Inside a steam chest, this part slides on a flat brass face. It lets steam to each end of the cylinder in turn and connects the other end to the exhaust.

From the face's centre:
- Steam ports: 5 mm wide, 1.5 mm high, centred at ±3.75 mm.
- Exhaust port: 5 mm wide, 3 mm high, centred at 0.
- Travel: ±2 mm; each steam port must just open fully at the end of it.
- Drive: a 2.96 mm rod, its axis parallel to the face and 5.95 mm off it. It carries a hexagon nut, 5 mm across flats and 3.95 mm long, which must be free to turn for setting.
- Chest: 12 mm wide, 18 mm high, 11.9 mm deep.

Steam at 1.5 bar must hold the part on its face; trapped water must be able to lift it. 50 a year.

The ports and the travel give the height. To open a port fully, the valve's edge must reach the port's inner edge, 3 mm out, after 2 mm of travel. So it stands at 5 mm, the valve is 10 mm high, and the lap is 0.5 mm.

The hollow is 6 mm high, ending on the ports' inner edges, and 6 mm wide to take in the 5 mm ports. It is 1.5 mm deep. A 9 mm body leaves 1.5 mm of sealing land on each side.

Two crossed slots in the back take the drive. The 4 mm one fits the nut with 0.05 mm of play, so little travel is lost; the 3.1 mm one clears the rod. Both are deep enough for the valve to lift about 0.4 mm and pass water. Otherwise steam presses it down with up to 13.5 N.

It is milled from phosphor bronze, which runs well on brass, and the face is lapped last.

The part in CadQuery (millimetres):

```python
"""Slide valve. It floats on its rod and nut, so that the steam holds its face, z = 0, on the ports."""

import cadquery as cq

ROD_D = 3
CHEST_T = 11
JOINT_GAP = 0.45
PORT_W = 1.5
PORT_AT = 3.75
VALVE_W, VALVE_T, LAP, HOLLOW_W, HOLLOW_DEPTH, HOLLOW_R = 9, 8, 0.5, 6, 1.5, 1.2
DRIVE_NUT_AF, NUT_SLOT_W, ROD_SLOT_W, VALVE_LIFT = 5, 4, 3.1, 0.4
VALVE_AXIS = JOINT_GAP + CHEST_T / 2  # from the port face
HOLLOW_H = 2 * PORT_AT - PORT_W
VALVE_H = 2 * (PORT_AT + PORT_W / 2 + LAP)
ROD_SLOT_Z, NUT_SLOT_Z = VALVE_AXIS - ROD_D / 2 - VALVE_LIFT, VALVE_AXIS - 0.6 * DRIVE_NUT_AF - VALVE_LIFT
ON_BASE = (True, True, False)

hollow = cq.Workplane("XY").box(HOLLOW_W, HOLLOW_H, HOLLOW_DEPTH, centered=ON_BASE).edges("|Z").fillet(HOLLOW_R)
rod_slot = cq.Workplane("XY", origin=(0, 0, ROD_SLOT_Z)).box(ROD_SLOT_W, VALVE_H, VALVE_T, centered=ON_BASE)
nut_slot = cq.Workplane("XY", origin=(0, 0, NUT_SLOT_Z)).box(VALVE_W, NUT_SLOT_W, VALVE_T, centered=ON_BASE)

result = (
    cq.Workplane("XY")
    .box(VALVE_W, VALVE_H, VALVE_T, centered=ON_BASE)
    .cut(hollow)
    .cut(rod_slot)
    .cut(nut_slot)
)
```
